- Function: the drive end of a 24 V scooter motor. It holds the front bearing and carries the whole motor on the gear case.
- Datum: the plane where it meets the gear case; distances in mm toward the motor.
- Gear case: 36 mm pilot bore; three M5 screws at radius 33, at 0, 90 and 180°.
- Bearing 12 × 28 × 8, from −3 to 5.
- A coupling 21 mm across turns in front of it, up to −4.
- Motor tube: 80 outside, 73 bore, its end at 4.5. Two M4 tie bolts at radius 32.5, at 45 and 225°, pull it on.
- A 2 mm pin at radius 38.1, 315°, must set the tube's angle.
- Windings start at 8 and reach radius 27.5.
- Load: 2.6 kg of motor and brake, centred about 60 away; 2.1 N m of torque.
- Outdoor use; 20,000 a year.

Bearing, gear-case pilot and motor tube must share one axis, or the armature rubs and the coupling, which must take up the offset, wears. One casting carries all three. It is A380, die cast and then turned from both sides.

The pilot is 35.97 mm and 5 mm long. The spigot for the tube is 72.93 mm and 3 mm long. The bearing seat is sunk through the wall into the pilot, which keeps the motor short. The 23 mm hole in front of it clears the coupling by 1 mm all round.

A wall of 3.5 mm would give the M5 screws too little thread. Five bosses inside the rim bring it to 7.5 mm, one and a half times the diameter. They end 0.5 mm before the windings begin. The bearing's hub stops 2 mm short of the windings.

All screw holes go right through, so they are easy to drill and tap.

The part in build123d (millimetres):

```python
"""Front shield. Z = 0 is the face that meets the gear case, and Z points toward the motor.

Stations (X_...) are counted from a plane 38 mm before that face.
"""

from math import cos, radians, sin
from build123d import *

BEARINGS = {"629": (9, 26, 8), "6000": (10, 26, 8), "6001": (12, 28, 8), "6003": (17, 35, 10), "6004": (20, 42, 12), "6200": (10, 30, 9)}
X_MOTOR_FRONT = 35
BLEND = 1
WALL = 3.5
X_MOTOR = 38
MOTOR_SCREW_R, MOTOR_SCREW_ANGLES = 33, (0, 90, 180)
MOTOR_PILOT_D, MOTOR_PILOT_LENGTH = 36, 5
MOTOR_D = 80
X_CAN = 42.5
CAN_FRONT_BORE = 73
CAN_SPIGOT = 3
CAN_PLAY = 0.07
SHIELD_ROOM = 34.5
CLOCK_AT = (38.1, 315)
CLOCK_PIN = (2, 6)
TIE_R = 32.5
TIE_ANGLES = (45, 225)
UP = (Align.CENTER, Align.CENTER, Align.MIN)


def polar(r, angle, centre=(0, 0)):
    return centre[0] + r * cos(radians(angle)), centre[1] + r * sin(radians(angle))


def ring_of(r, angles, centre=(0, 0)):
    return [polar(r, a, centre) for a in angles]


def at(points, z):
    return [(u, v, z) for u, v in points]


def outline(points, plane=Plane.XY):
    """A polygon through (a, b) or (a, b, corner radius)."""
    with BuildSketch(plane) as sketch:
        Polygon(*[p[:2] for p in points], align=None)
        for p in points:
            if len(p) == 3:
                fillet(sketch.vertices().sort_by_distance((p[0], p[1], 0))[0], p[2])
    return sketch.sketch


def section(points, origin=0, centre=(0, 0)):
    """The half section of a round body, from (radius, station) or (radius, station, corner radius)."""
    return outline([(p[0], p[1] - origin, *p[2:]) for p in points], Plane((*centre, 0), x_dir=(1, 0, 0), z_dir=(0, -1, 0)))


def bearing_seat(name, mouth, floor):
    """A seat's contour from its mouth to its shoulder, with a lead-in."""
    r, way = BEARINGS[name][1] / 2, 1 if floor > mouth else -1
    return [(r + 0.5, mouth), (r, mouth + way * 0.5), (r, floor)]


def front_shield_outside():
    pilot_r, spigot_r, r, start = MOTOR_PILOT_D / 2 - 0.015, (CAN_FRONT_BORE - CAN_PLAY) / 2, MOTOR_D / 2, X_MOTOR - MOTOR_PILOT_LENGTH
    return [(pilot_r - 0.5, start), (pilot_r, start + 0.5), (pilot_r, X_MOTOR), (r - 0.5, X_MOTOR), (r, X_MOTOR + 0.5), (r, X_CAN), (spigot_r, X_CAN), (spigot_r, X_CAN + CAN_SPIGOT - 0.5), (spigot_r - 0.5, X_CAN + CAN_SPIGOT)]


def front_shield_inside():
    """The cast face toward the armature, from the spigot in to the bearing's hub."""
    floor, hub_end = X_MOTOR + WALL, X_MOTOR_FRONT + 9
    return [(SHIELD_ROOM - 0.5, X_CAN + CAN_SPIGOT), (SHIELD_ROOM - 0.8, floor, BLEND), (17.7, floor, BLEND), (17.5, hub_end)]


def front_shield_bore():
    return [*bearing_seat("6001", X_MOTOR_FRONT + 9, X_MOTOR_FRONT), (11.5, X_MOTOR_FRONT), (11.5, X_MOTOR - MOTOR_PILOT_LENGTH)]


def front_shield_bosses(stock=0.0):
    """Five bosses inside the rim, for the motor screws and the tie bolts."""
    with BuildPart() as bosses:
        with Locations(*at(ring_of(TIE_R - 1, MOTOR_SCREW_ANGLES + TIE_ANGLES), WALL - 1)):
            Cone(4.9, 4.6, X_CAN + CAN_SPIGOT + stock - X_MOTOR - WALL + 1, align=UP)
    return bosses.part


with BuildPart() as shield:
    revolve(section(front_shield_outside() + front_shield_inside() + front_shield_bore(), X_MOTOR), Axis.Z)
    add(front_shield_bosses())
    with Locations(*ring_of(MOTOR_SCREW_R, MOTOR_SCREW_ANGLES)):
        Cylinder(2.5, 40, mode=Mode.SUBTRACT)  # M5
    with Locations(*ring_of(TIE_R, TIE_ANGLES)):
        Cylinder(2, 40, mode=Mode.SUBTRACT)  # M4
    with Locations(polar(*CLOCK_AT)):
        Cylinder(CLOCK_PIN[0] / 2, 40, mode=Mode.SUBTRACT)

result = shield.part
```
